Two tactile switches sit behind the ABS front of an instrument, and a finger has to work them from outside while water stays out. You design what lies between finger and switch.

Datum is the front's outer face; the front is 2.3 mm thick. The switches' buttons are 3.5 mm wide, end 0.8 mm below the datum, and stand 16.4 mm apart. They click at 1.6 N after 0.25 mm. Over each, the front has an opening of 6 × 7.6 mm, corners R2.3. Your part may be sunk into the front over an area of 10 × 28 mm. A film 0.25 mm thick later covers the front, with the same two openings.

The total force on a key should stay below 4 N, and a key at rest must not touch its switch. IP65, -10 to 65 °C, 20,000 a year.

Separate buttons would each need a seal. One soft piece moulded onto the front closes both openings and seals by its bond, so I use a TPE of 40 Shore A in a grade that sticks to ABS.

It is a sheet of 9 × 27 mm and 0.6 mm thick, sunk flush. Its underside ends 0.2 mm above the buttons, so a finger moves 0.45 mm in all. Round each opening, at least 1.5 mm of sheet lies on the front and holds the bond.

Each key is a pad of 3.4 × 5 mm. That leaves a web 1.3 mm wide inside the opening, free of the film, which bends when pressed. The force it adds to the switch's 1.6 N has to be tested. The pads rise 0.75 mm, which is 0.5 above the film, with edges rounded 0.3.

A 2 mm peg through the front, midway between the keys, is where the material enters from the hidden side.

The part in build123d (millimetres):

```python
"""Keypad. Moulded onto the front, which it seals; each key hangs 0.2 clear of its switch, in a web that the film leaves bare.

The front's outer face is z = COVER_H, and +z points to the finger.
"""

from build123d import *

EDGE = 0.3
COVER_H = 6.8
COVER_TOP = 2.3
OVERLAY_T = 0.25
KEY_X, KEY_Y = 10.6, 8.2
KEYS = [(KEY_X, -KEY_Y), (KEY_X, KEY_Y)]
KEY_L, KEY_W, KEY_R, KEY_H = 6, 7.6, 2.3, 0.5  # the front's openings, and the pads' rise above the film
KEY_T, KEY_WEB, KEY_RIM, KEY_PEG_D = 0.6, 1.3, 1.5, 2  # TPE of 40 Shore A


def key_outline(inset=0, mode=Mode.ADD):
    return RectangleRounded(KEY_L - 2 * inset, KEY_W - 2 * inset, KEY_R - inset, mode=mode)


def keypad_outline():
    with BuildSketch(Plane((KEY_X, 0, COVER_H))) as outline:
        RectangleRounded(KEY_L + 2 * KEY_RIM, 2 * KEY_Y + KEY_W + 2 * KEY_RIM, KEY_R + KEY_RIM)
    return outline.sketch


with BuildPart() as keypad:
    extrude(keypad_outline(), amount=-KEY_T)
    with BuildSketch(Plane.XY.offset(COVER_H)):
        with Locations(*KEYS):
            key_outline(KEY_WEB)
    extrude(amount=OVERLAY_T + KEY_H)
    fillet(keypad.edges().group_by(Axis.Z)[-1], EDGE)
    with BuildSketch(Plane((KEY_X, 0, COVER_H))):
        Circle(KEY_PEG_D / 2)
    extrude(amount=-COVER_TOP)

result = keypad.part
```
